This pin carries a mower's caster wheel in its fork.
- Fork: two cheeks with 6.1 mm holes in line. Their outer faces are 34.2 mm apart at the holes' centre and lean outward by 1° toward the lawn. Each cheek is 3 mm thick.
- Wheel: plastic hub, 26.8 mm long, bore 6.1 mm at its middle and widening to 7 mm at its ends, turning on the pin.
- Load: 110 N across the middle, from a knock.
- It goes in from one side, must not work loose, and must come out again for a new wheel.
- Room: at most 5 mm beyond each cheek, so that grass doesn't catch.
- Always wet in season, never greased.
- Quantity: 80,000 a year.

Rust would wear the plastic hub, so the pin is stainless 304. At 80,000 a year it is headed from wire: there is hardly any waste, and the drawn surface is smooth enough to run on.

A shank of 5.9 mm leaves 0.2 mm in the holes and at the middle of the bore. With the load at the middle of a 31 mm span it sees 110 × 31 / 4 / 20.2 = about 42 MPa, which is little for this steel.

A head 10 mm across and 2 mm thick stops one end. A rolled groove, 5 mm at its floor and 0.75 mm wide, takes a standard E-clip at the other, and the clip comes off with a screwdriver. From head to groove is 34.6 mm. Because the cheeks lean, head and clip touch them a little lower, where about 0.2 mm of play remains. The end is tapered to find the second hole, and stands less than 4 mm beyond the cheek.

The model, in CadQuery:

```python
"""Caster axle."""

import cadquery as cq

AXLE_D = 5.9
AXLE_CLIP = 34.6
AXLE = [(0, -2), (5, -2), (5, 0), (AXLE_D / 2, 0), (AXLE_D / 2, AXLE_CLIP + 2.5), (AXLE_D / 2 - 0.5, AXLE_CLIP + 3.4), (0, AXLE_CLIP + 3.4)]


def make_caster_axle():
    axle = (
        cq.Workplane("XZ")
        .polyline(AXLE)
        .close()
        .revolve(360, (0, 0, 0), (0, 1, 0))
        .faces("<Z")
        .edges()
        .fillet(0.6)
    )
    # groove for a DIN 6799 5 clip
    groove = cq.Workplane("XY", origin=(0, 0, AXLE_CLIP)).circle(8 / 2).circle(5 / 2).extrude(0.75)
    return axle.cut(groove)


result = make_caster_axle()
```
